This case holds the crossed shafts and oil bath of a right-angle worm reducer. Origin: the wheel's centre; X along the slow shaft, Y along the fast one, Z up; mm.
- Fast axis at Z 107.95. The worm, 57.5 across, enters from +Y.
- Two 80 bearing cups and a 79.7/70 ring fill Y 84 to 128.5. A cap with an 80 spigot closes Y 133.
- Adaptor at Y −133, spigot 62 x 5. Cap and adaptor: four 3/8-16 screws on 101.6, at 45°.
- Wheel 182 x 30, fitted sideways. Covers at X ±56.5: 209 square, spigot 186 x 5, eight 3/8-16 screws on 206.4, first at 22.5°.
- Base at Z −109: four M12 on 72 x 172.
- R 1/4 fill, vent, drain and level ports; oil at Z 88.
- Under the roof, X −21: baffle, two M5, 50 apart. On top: nameplate, four 3 mm pins on 92 x 180.
- Worm thrust 3.0 kN either way; 17 kN radial at a cover.
- 1,500 a year.

A closed, cored box with bores on two axes, 1,500 times a year, is a sand casting in grey iron. It parts at X = 0 with 1° of draft, and one core forms the oil room.

The walls are 8 mm, too thin for the cover screws, so lugs 24.5 mm deep stand behind them. Similar lugs sit over the base screws, and bosses give the fill, vent and drain ports 14 mm of thread.

At the rear, a 62 mm bore lets the worm through, and the 80 mm seat ends on a shoulder 4 mm thick. An oil channel takes 20 mm out of its round, so the thrust shears it at 3,033 / ((π × 80 − 20) × 4) = 3.3 MPa. Both sizes are cut from the rear in one line with the front bore. A 20 mm wide channel below the seat reaches 5 mm under the cups, so oil runs between the cap and the sump.

The side openings are 186 mm, which passes the wheel and locates the covers.

The model, in build123d:

```python
"""Housing."""

import math
from build123d import *

INCH = 25.4
UP = (Align.CENTER, Align.CENTER, Align.MIN)
DOWN = (Align.CENTER, Align.CENTER, Align.MAX)
CENTRES = 4.25 * INCH
UNC_3_8 = (3 / 8 * INCH, INCH / 16)
M5, M12 = (5, 0.8), (12, 1.75)
PIPE = (13.16, INCH / 19)
COVER_HOLE, END_HOLE, BASE_HOLE = (17.5, 20), (20, 25), (24, 28)  # tapped and drilled depths
PIN_D = 3
PIN_HOLE_DEPTH = 6
STOCK = 2.5  # on faces that are machined
DRAFT = 1
RIB_R = 3
CAST_R = 4
ROOM_R = 6
BASE_SCREWS = (72, 172)
SIDE_X = 56.5
CASE_Y, NOSE_Y, TOP_Y = 108, 133, 105
FOOT_Z, TOP_Z, NOSE_HALF = -109, 176, 57
EDGE_R, CORNER_R, NOSE_R = 8, 10, 12
WALL = 8
BLOCK_Y, BLOCK_SLOPE_Z = 80, (42, 62)  # inner faces of the worm's bearing blocks
LUG_X, LUG_D = 32, 22  # lugs behind the cover screws
FOOT_LUG = (24, 74, -74)  # inner corner of the lugs over the base screws
OPENING_D = 186
WORM_BORE_D, CUP_SEAT_Y, CUP_LEAD_IN = 62, 84, 1
OIL_WAY_D, OIL_WAY_DROP = 20, 35  # a round channel under the input cups, from the sump to the cap
END_CIRCLE = (4 * INCH, 4, 45)  # screws of adaptor and cap
FILL_Z, DRAIN_Z = 157, -90
LEVEL_Y, LEVEL_Z, LEVEL_DEPTH = -118, 94, 36  # at this port's sill the oil covers the lowest rollers and wets the worm and the fast shaft's front end
PORT_L, PORT_BOSS_D = 14, 26  # thread of the ports, in bosses inside the walls
IN_BEARING = dict(bore=40, od=80, width=19.75, cone=18, cup=16, roller=9.4, rollers=17, angle=13.856, lean=11.992, apex=-131.026, reach=144.387)
COVER_CIRCLE = (8.125 * INCH, 8, 22.5)  # diameter, screws, first angle
PLATE_PINS = (92, 180)
SHIELD_X = -21
SHIELD_SCREWS = 50


def tan(degrees):
    return math.tan(math.radians(degrees))


def outline(points):
    """A closed face in the active sketch; a point's third number rounds that corner."""
    with BuildSketch() as face:
        Polygon(*[p[:2] for p in points], align=None)
        for u, v, r in (p for p in points if len(p) == 3):
            fillet(face.vertices().sort_by_distance((u, v, 0))[0], r)
    return face.sketch


def turned(points):
    """The solid that a (radius, z) outline sweeps about Z."""
    with BuildPart() as body:
        with BuildSketch(Plane.XZ):
            add(outline(points))
        revolve(axis=Axis.Z)
    return body.part


def both_ends(points):
    return points + [(-p[0], *p[1:]) for p in reversed(points)]


def drilled(d, depth):
    """A blind hole along -Z with the drill's point."""
    return turned([(0, 0), (d / 2, 0), (d / 2, -depth), (0, -depth - d / 2 * tan(20))])


def tap_drill(thread):
    return round(thread[0] - thread[1], 1)


def tapped(thread, depth, drill_depth):
    with BuildPart() as hole:
        add(drilled(tap_drill(thread), drill_depth))
        Cylinder(thread[0] / 2, depth, align=DOWN)
    return hole.part


SIDES = [Plane((s * SIDE_X, 0, 0), x_dir=(0, s, 0), z_dir=(s, 0, 0)) for s in (1, -1)]
FRONT, REAR = [Plane((0, s * NOSE_Y, CENTRES), x_dir=(-s, 0, 0), z_dir=(0, s, 0)) for s in (-1, 1)]
FILL_PORT, VENT_PORT = [Plane((s * SIDE_X, 0, FILL_Z), x_dir=(0, 0, -1), z_dir=(s, 0, 0)) for s in (1, -1)]
DRAIN_PORT = Plane((0, -CASE_Y, DRAIN_Z), z_dir=(0, -1, 0))
LEVEL_PORT = Plane((-SIDE_X, LEVEL_Y, LEVEL_Z), z_dir=(-1, 0, 0))
ROOF = Plane((SHIELD_X, 0, TOP_Z - WALL + SHIELD_X * tan(DRAFT)), x_dir=(-1, 0, -tan(DRAFT)), z_dir=(tan(DRAFT), 0, -1))
UNDERSIDE = Plane((0, 0, FOOT_Z), x_dir=(1, 0, 0), z_dir=(0, 0, -1))
COVER_SCREWS, END_SCREWS = [[(p.position.X, p.position.Y) for p in PolarLocations(d / 2, n, first)] for d, n, first in (COVER_CIRCLE, END_CIRCLE)]


def housing_outside():
    """The casting's outer form with its stock, parted at x = 0."""
    extra = STOCK + SIDE_X * tan(DRAFT)
    low, high = CENTRES - NOSE_HALF, CENTRES + NOSE_HALF
    side = both_ends([(CASE_Y, FOOT_Z - extra, CORNER_R), (CASE_Y, low, CAST_R), (NOSE_Y + extra, low, NOSE_R),
                      (NOSE_Y + extra, high, NOSE_R), (TOP_Y, high, CAST_R), (TOP_Y, TOP_Z + extra, CORNER_R)])
    with BuildPart() as body:
        with BuildSketch(Plane.YZ):
            add(outline(side))
        extrude(amount=SIDE_X + STOCK, taper=DRAFT)
        fillet(body.faces().sort_by(Axis.X)[-1].edges(), EDGE_R)
        mirror(about=Plane.YZ)
    return body.part


def housing_lugs():
    """Lugs behind the cover screws, over the base screws and behind the high port on one side."""
    with BuildPart() as lugs:
        with BuildSketch(Plane.YZ.offset(LUG_X)):
            for y, z in COVER_SCREWS:
                if z > abs(y):
                    with Locations((y, z)):
                        Circle(LUG_D / 2)
                else:  # a lug beside a wall runs into it
                    out = (math.copysign(LUG_D / 2, y), 0) if abs(y) > abs(z) else (0, -LUG_D / 2)
                    with Locations((y + out[0], z + out[1])):
                        SlotCenterPoint((0, 0), out, LUG_D)
        extrude(amount=SIDE_X - LUG_X, taper=-DRAFT)
        with BuildSketch(Plane.YZ.offset(FOOT_LUG[0])):
            with Locations((-CASE_Y, FOOT_Z), (CASE_Y, FOOT_Z)):
                RectangleRounded(2 * (CASE_Y - FOOT_LUG[1]), 2 * (FOOT_LUG[2] - FOOT_Z), ROOM_R)
        extrude(amount=SIDE_X - FOOT_LUG[0], taper=-DRAFT)
        with BuildSketch(Plane.YZ.offset(SIDE_X - PORT_L)):
            with Locations((0, FILL_Z + PORT_BOSS_D / 2)):
                SlotCenterPoint((0, 0), (0, PORT_BOSS_D / 2), PORT_BOSS_D)
        extrude(amount=PORT_L, taper=-DRAFT)
    return lugs.part


def housing_room():
    """The cored oil room."""
    inner, floor, roof = CASE_Y - WALL, FOOT_Z + WALL, TOP_Z - WALL
    side = both_ends([(inner, floor, ROOM_R), (inner, BLOCK_SLOPE_Z[0], ROOM_R), (BLOCK_Y, BLOCK_SLOPE_Z[1], ROOM_R), (BLOCK_Y, roof, ROOM_R)])
    with BuildPart() as room:
        with BuildSketch(Plane.YZ):
            add(outline(side))
        extrude(amount=SIDE_X - WALL, taper=DRAFT)
        fillet(room.faces().sort_by(Axis.X)[-1].edges(), CAST_R)
        add(housing_lugs(), mode=Mode.SUBTRACT)
        fillet(room.edges(Select.NEW), RIB_R)
        mirror(about=Plane.YZ)
        with Locations(DRAIN_PORT):
            Cone(PORT_BOSS_D / 2, PORT_BOSS_D / 2 + 1, PORT_L, align=DOWN, mode=Mode.SUBTRACT)
        fillet(room.edges(Select.NEW), RIB_R)
    return room.part


cup = IN_BEARING["od"] / 2
with BuildPart() as housing:
    add(housing_outside())
    with Locations((0, 0, FOOT_Z)):
        Box(2 * SIDE_X, 2 * NOSE_Y, TOP_Z - FOOT_Z, align=UP, mode=Mode.INTERSECT)
    add(housing_room(), mode=Mode.SUBTRACT)
    Cylinder(OPENING_D / 2, 2 * SIDE_X, rotation=(0, 90, 0), mode=Mode.SUBTRACT)
    with Locations(REAR):
        Cylinder(WORM_BORE_D / 2, 2 * NOSE_Y, align=DOWN, mode=Mode.SUBTRACT)
        CounterSinkHole(cup, cup + CUP_LEAD_IN, NOSE_Y - CUP_SEAT_Y, counter_sink_angle=90)
    with BuildSketch(REAR):
        with Locations((0, -OIL_WAY_DROP / 2)):
            SlotCenterToCenter(OIL_WAY_DROP, OIL_WAY_D, rotation=90)
    extrude(amount=-NOSE_Y, mode=Mode.SUBTRACT)
    with Locations(*SIDES), Locations(*COVER_SCREWS):
        add(tapped(UNC_3_8, *COVER_HOLE), mode=Mode.SUBTRACT)
    with Locations(FRONT, REAR), Locations(*END_SCREWS):
        add(tapped(UNC_3_8, *END_HOLE), mode=Mode.SUBTRACT)
    with Locations(UNDERSIDE), GridLocations(*BASE_SCREWS, 2, 2):
        add(tapped(M12, *BASE_HOLE), mode=Mode.SUBTRACT)
    with Locations(FILL_PORT, VENT_PORT, DRAIN_PORT):
        Cylinder(PIPE[0] / 2, PORT_L + RIB_R, align=DOWN, mode=Mode.SUBTRACT)
    with Locations(LEVEL_PORT):
        add(tapped(PIPE, PORT_L, LEVEL_DEPTH), mode=Mode.SUBTRACT)
    with Locations(ROOF), GridLocations(0, SHIELD_SCREWS, 1, 2):
        Cylinder(M5[0] / 2, 2 * WALL, align=DOWN, mode=Mode.SUBTRACT)
    with Locations((0, 0, TOP_Z)), GridLocations(*PLATE_PINS, 2, 2):
        add(drilled(PIN_D, PIN_HOLE_DEPTH), mode=Mode.SUBTRACT)

result = housing.part
```
